Stiffen the saddle that carries a robot arm over the hood of its track. Four equal cross plates, upright and square to the travel, go under its top; two close the ends and two sit near the arm's bolts.

Heights are from the floor, widths from the centre line. The saddle's top plate has its underside at 620 mm and is 37 mm thick under the arm. The side walls' inner faces are at 495 mm. All are welded to your plate.

The hood passes through: flat to 260 mm out at 575 mm height, then sloping to 480 mm out at 485 mm. Screw heads stand 3.3 mm above its flat. Keep at least 5 mm clear.

In a crash the arm loads the top with 72 kN near an inner plate, shared by two bolts 205 mm each side. 240 a year.

Only 45 mm lies between the hood and the saddle's top, but there is far more over the hood's sloping shoulders. So the plate follows the hood at a distance of 10 mm. It is 35 mm deep in the middle and 128 mm at the side walls, where it braces the corner. Over the screw heads 6.7 mm remain.

I cut it by laser from 20 mm S355; no machining is needed.

In the middle it works as a rib under the top. With a 300 mm strip of the 37 mm plate it raises the second moment from 1.3 to 2.2 × 10⁶ mm⁴, or 1.7 times. The crash bends this section with 36 kN × 290 mm = 10.4 kN m, which gives about 240 MPa at the rib's lower edge. That is high, but below yield for a rare event, and it is why I don't use S235.

The part in FreeCAD (millimetres):

```python
"""Saddle apron. Braces the saddle's corners, and closes its ends round the hood's shoulders.

Lying flat: x is the width from the centre line, y the height from the floor."""

import math
import FreeCAD as App
import Part
from FreeCAD import Vector

HOOD_W = 960
HOOD_FLAT = 520
HOOD_EDGE = 245
HOOD_EAVE = 485
HOOD_TOP = 575
COVERED_DECK = (800, 1000)
SADDLE_TOP = 660
SADDLE_T = 40
APRON_T = 20
APRON_GAP = 10
LEDGE = 5


def polygon(points):
    points = [Vector(x, y, 0) for x, y in points]
    return Part.Face(Part.makePolygon(points + points[:1]))


def hood_line(inset, edge):
    """The hood's outline, moved inward."""
    half = math.atan2(HOOD_TOP - HOOD_EAVE, (HOOD_W - HOOD_FLAT) / 2) / 2
    right = [
        (HOOD_FLAT / 2 - inset * math.tan(half), HOOD_TOP - inset),
        (HOOD_W / 2 - inset, HOOD_EAVE - inset * math.tan(math.pi / 4 - half)),
        (HOOD_W / 2 - inset, edge),
    ]
    return [(-y, z) for y, z in right[::-1]] + right


CHEEK_IN = COVERED_DECK[1] / 2 - LEDGE

half, top = CHEEK_IN, SADDLE_TOP - SADDLE_T
arch = hood_line(-APRON_GAP, HOOD_EDGE)[1:-1]
plate = polygon([(-half, top), (-half, arch[0][1]), *arch, (half, arch[0][1]), (half, top)]).extrude(Vector(0, 0, APRON_T))

result = plate
Part.show(result)
```
